Background: a drone's payload hangs from a receiver block, which needs to be carried by two round rails. Two of these parts span the rails. Datum: midway between the rails, on the level of their axes.

Requirements
- Rails: 12 mm tubes at x = ±76. Grip them, and let a vertical 2 mm spring pin, 16 mm long, lock each one lengthwise.
- Receiver: 50 mm wide, its top at z = +3, with M3 threads at x = ±18.
- The payload's own top is at z = −9 and must not be touched.
- Load on each part: 90 N down, from a 6 kg payload at 3 g.
- The rails must sit parallel, or the payload goes on crooked.
- Down to −25 °C, snow. 80 a year.

Parallel rails ask for two accurate bores in one stiff piece, so I mill it from aluminium 6061-T6. The bores are reamed to 12.02 mm before the clamps are slit, while the part is still stiff.

The bar is 10 mm wide and 184 mm long. Round each rail it reaches down to z = −8.5, just clear of the payload. Between rail and receiver it is 10 mm deep. Over the receiver only z = 3 to 8 is left, so it is 5 mm deep there.

That is the weak section. With 45 N at each screw, 58 mm from the rail, the moment is 2610 N mm. Across a 3.4 mm screw hole this gives 95 MPa, about a third of yield.

A 1.2 mm slit runs outward from each bore, and an M3 screw at x = ±87.5 closes it. A 2 mm hole through the bore's middle takes the pin.

CAD program (FreeCAD, mm):

```python
"""Cross bar."""

import FreeCAD as App
import Part
from FreeCAD import Vector

CLEAR = {2.2: 2.5, 2.9: 3.2, 3: 3.4, 4: 4.5, 5: 5.5}
SPRING_PIN_D = 2
SLIT = 1.2
RAIL_X = 76
RAIL_Z = 437
RAIL_D = 12
RAIL_SEAT = RAIL_D + 0.02
RAIL_RING = 8.5
BAR_W = 10
BAR_Z = (-2, 8)
BAR_EAR = 16
BAR_SCREW_X = 18
RECEIVER_HALF = 25
RECEIVER_Z = (428, 440)
Y, Z = Vector(0, 1, 0), Vector(0, 0, 1)


def hole(d, start, way, depth, lead=0.0):
    """A hole from start along way, with a lead-in chamfer if one is given."""
    tool = Part.makeCylinder(d / 2, depth, start, way)
    if lead:
        tool = tool.fuse(Part.makeCone(d / 2 + lead, d / 2, lead, start, way))
    return tool


def prism(corners, start, end):
    """A solid through (x, z) corners, from start to end in y; a third number rounds that corner."""
    points = [Vector(c[0], start, c[1]) for c in corners]
    face = Part.Face(Part.makePolygon(points + points[:1]))
    solid = face.extrude(Y * (end - start))
    for x, z, radius in (c for c in corners if len(c) > 2):
        middle = Vector(x, (start + end) / 2, z)
        edges = [e for e in solid.Edges if e.CenterOfMass.distanceToPoint(middle) < 0.01]
        solid = solid.makeFillet(radius, edges)
    return solid


BAR_CLAMP_X = RAIL_X + RAIL_D / 2 + 5.5
BAR_HALF = [(RAIL_X + BAR_EAR, BAR_Z[1], 2), (RAIL_X + BAR_EAR, -RAIL_RING, 2), (RAIL_X - RAIL_RING, -RAIL_RING, 6), (RAIL_X - RAIL_RING - 6, BAR_Z[0], 6),
            (RECEIVER_HALF + 5, BAR_Z[0]), (RECEIVER_HALF + 5, RECEIVER_Z[1] - RAIL_Z, 2.6)]
BAR_SIDE = BAR_HALF + [(-c[0], *c[1:]) for c in reversed(BAR_HALF)]

seat, high = RECEIVER_Z[1] - RAIL_Z, BAR_Z[1]
bar = prism(BAR_SIDE, -BAR_W / 2, BAR_W / 2)
for side in (-1, 1):
    slit_x = min(side * RAIL_X, side * (RAIL_X + BAR_EAR))
    for tool in (
        hole(RAIL_SEAT, Vector(side * RAIL_X, BAR_W / 2, 0), -Y, BAR_W, 0.3),
        Part.makeBox(BAR_EAR, BAR_W, SLIT, Vector(slit_x, -BAR_W / 2, -SLIT / 2)),
        hole(SPRING_PIN_D, Vector(side * RAIL_X, 0, high), -Z, high + RAIL_RING),
        hole(CLEAR[3], Vector(side * BAR_CLAMP_X, 0, 0), Z, high),
        hole(3, Vector(side * BAR_CLAMP_X, 0, 0), -Z, RAIL_RING),
        hole(CLEAR[3], Vector(side * BAR_SCREW_X, 0, seat), Z, high - seat),
    ):
        bar = bar.cut(tool)

result = bar.removeSplitter()
Part.show(result)
```
